Shaft of a turning head that rotates a gripper at up to 300 rpm with 11 N m, and 30 N m at peak. Stations are measured from the front face of the front bearing; minus is toward the gripper.

- Two preloaded angular-contact bearings, bore 25, 15 wide, at 0 and +60. Spacers 45 long, one for the inner and one for the outer rings, keep them apart. An M25 × 1.5 locknut, 9 long, starts at +75.
- A stack of 25 mm bore pieces sits from −134 to −22. It must be clamped axially from the front by an M8 screw, and be driven by an 8 × 7 × 18 key centred at −121.
- A lip seal for a 32 mm shaft sits from −14.5 to −7.5, and is pushed on from the front.
- At the rear, a flag 6 thick and a coupling hub 11 long, bore 14, end at +104. Their key is 5 × 5 × 16.
- The work weighs 50 N, at −267. The gripper and all else that hangs on the nose, the stack included, weigh about 45 N, centred near −130.
- Abrasive dust. 50 a year.

The shaft must locate two bearings, clamp a stack in front of them and give the seal a hard track. I turn it from C45, which takes induction hardening on the collar, then grind the seats.

A single 32 mm collar does three jobs: its rear face locates the front bearing, its front face stops the stack, and the seal runs on it. A 3 mm cone down to 30.5 leads the seal on.

The nose ends 1 mm short of the stack's front face, so the M8 screw clamps the stack and not the shaft. Between the bearings the shaft drops to 24.6 mm, so the front bearing, which comes on from the rear, slides freely between the two seats.

Bending in front of the collar is 50 × 245 from the work and about 45 × 108 from the head itself, together 17.1 N m, or 11 MPa at 25 mm. The 14 mm tail is the weakest in torsion. Even counted as an 11 mm bar, because of its 3 mm keyway, it sees 42 MPa at 11 N m, and 115 MPa at the peak of 30 N m. Normalised C45 yields in shear at about 175 MPa, so the tail holds.

CAD program (build123d, mm):

```python
"""Spindle, built about z, with its nose at z = 0 and its tail toward -z. Each y counts rearward from the gripper's face; the front bearing's front face is at y = 217."""

import math
from build123d import *

EDGE = 0.5  # lead-in of bores, spigots and shaft ends
BREAK = 0.3  # broken edge at holes and on small pieces
DRILL_POINT = 140
RUN_OUT = 3  # pitches of tap drill under a blind thread
G18 = 9.728  # G1/8 pipe thread, ISO 228
THREADS = {3: (0.5, 2.5), 4: (0.7, 3.3), 5: (0.8, 4.2), 6: (1, 5), 8: (1.25, 6.8), 10: (1.5, 8.5), G18: (0.907, 8.8)}  # pitch, tap drill
BODY_LENGTH = 70
ADAPTER_THICK = 18
ROTOR_Y = BODY_LENGTH + ADAPTER_THICK
ROTOR_LENGTH = 102
FLINGER_Y = ROTOR_Y + ROTOR_LENGTH
FLINGER_WEB = 5
SPINDLE_D, NOSE_Y, NOSE_THREAD_DEPTH = 25, 84, 21
NOSE_PLAY, JOURNAL_OVER, WAIST_D = 0.02, 0.01, 24.6  # nose g6, journals k6
COLLAR_D, COLLAR_Y = 32, FLINGER_Y + FLINGER_WEB
COLLAR_LEAD_D, COLLAR_LEAD = 30.5, 3  # cone for the shaft seal
BEARING_WIDTH = 15
BEARING_Y = 217
BEARING_SPAN = 60
NUT_Y = BEARING_Y + BEARING_SPAN + BEARING_WIDTH
RELIEF_D = 22.7
RELIEF_WIDTH = 3
RELIEF_Y = NUT_Y - 1
TAIL_D, TAIL_Y, TAIL_END_Y = 14, 304, 321
NOSE_KEY = (8, 7, 18, 4, 96)  # DIN 6885 A: width, height, length, depth in the shaft, y of its middle
TAIL_KEY = (5, 5, 16, 3, 313)  # DIN 6885 AB, its square end flush with the tail


def chamfered(corners):
    """The points of a closed outline; a corner given as (a, b, c) is chamfered by c."""
    points = []
    for before, corner, after in zip(corners[-1:] + corners[:-1], corners, corners[1:] + corners[:1]):
        here = Vector(corner[:2])
        if len(corner) == 2:
            points.append(here)
        else:
            points += [here + (Vector(other[:2]) - here).normalized() * corner[2] for other in (before, after)]
    return [(p.X, p.Y) for p in points]


def outline(corners, plane=Plane.XZ):
    """A sketch of straight edges; on the default plane its corners are (radius, z)."""
    with BuildSketch(plane) as sketch:
        with BuildLine():
            Polyline(*chamfered(corners), close=True)
        make_face()
    return sketch.sketch


def band(inner_d, outer_d, front, width):
    """The section of a groove or plain ring."""
    return outline([(inner_d / 2, front), (outer_d / 2, front), (outer_d / 2, front - width), (inner_d / 2, front - width)])


def point_length(d):
    return d / 2 / math.tan(math.radians(DRILL_POINT / 2))


def pilot_depth(size, depth):
    return depth + RUN_OUT * THREADS[size][0]


def drilled(d, depth, lead=0):
    """A drilled hole down -z, with the drill's point."""
    mouth = [(d / 2 + lead, 0), (d / 2, -lead)] if lead else [(d / 2, 0)]
    with BuildPart() as hole:
        revolve(outline([(0, 0), *mouth, (d / 2, -depth), (0, -depth - point_length(d))]), Axis.Z)
    return hole.part


def tapped(size, depth):
    """A blind tapped hole down -z: lead-in, thread and the tap drill's run-out."""
    with BuildPart() as hole:
        add(drilled(THREADS[size][1], pilot_depth(size, depth)))
        revolve(outline([(0, 0), (size / 2 + BREAK, 0), (size / 2, -BREAK), (size / 2, -depth), (0, -depth)]), Axis.Z)
    return hole.part


def radial(angle, r, z):
    """A place on a round piece whose own z points away from the axis, and its x to the rear."""
    return Rot(0, 0, angle) * Pos(r, 0, z) * Rot(0, 90, 0)


NOSE_R, JOURNAL_R = (SPINDLE_D - NOSE_PLAY) / 2, (SPINDLE_D + JOURNAL_OVER) / 2
WAIST_YS = (BEARING_Y + BEARING_WIDTH + 1, BEARING_Y + BEARING_SPAN - 1)
SPINDLE_STATIONS = [
    (0, NOSE_Y), (NOSE_R, NOSE_Y, 2 * EDGE), (NOSE_R, COLLAR_Y), (COLLAR_LEAD_D / 2, COLLAR_Y), (COLLAR_D / 2, COLLAR_Y + COLLAR_LEAD), (COLLAR_D / 2, BEARING_Y, BREAK),
    (JOURNAL_R, BEARING_Y), (JOURNAL_R, WAIST_YS[0]), (WAIST_D / 2, WAIST_YS[0] + 1), (WAIST_D / 2, WAIST_YS[1] - 1), (JOURNAL_R, WAIST_YS[1]),
    (JOURNAL_R, RELIEF_Y), (SPINDLE_D / 2, RELIEF_Y + 1), (SPINDLE_D / 2, TAIL_Y, 2 * EDGE), ((TAIL_D - NOSE_PLAY) / 2, TAIL_Y),
    ((TAIL_D - NOSE_PLAY) / 2, TAIL_END_Y, EDGE), (0, TAIL_END_Y)]
SPINDLE_SECTION = [(r, NOSE_Y - y, *edge) for r, y, *edge in SPINDLE_STATIONS]
KEYWAYS = [(shaft_d, width, length + run_out, depth, y + run_out / 2)
           for shaft_d, (width, _, length, depth, y), run_out in ((SPINDLE_D, NOSE_KEY, 0), (TAIL_D, TAIL_KEY, TAIL_KEY[0]))]

with BuildPart() as spindle:
    revolve(outline(SPINDLE_SECTION), Axis.Z)
    revolve(band(RELIEF_D, COLLAR_D, NOSE_Y - RELIEF_Y, RELIEF_WIDTH), Axis.Z, mode=Mode.SUBTRACT)
    for shaft_d, width, length, depth, y in KEYWAYS:
        with BuildSketch(radial(0, shaft_d / 2 - depth, NOSE_Y - y)):
            SlotOverall(length, width)
        extrude(amount=depth, mode=Mode.SUBTRACT)
    add(tapped(8, NOSE_THREAD_DEPTH), mode=Mode.SUBTRACT)

result = spindle.part
```
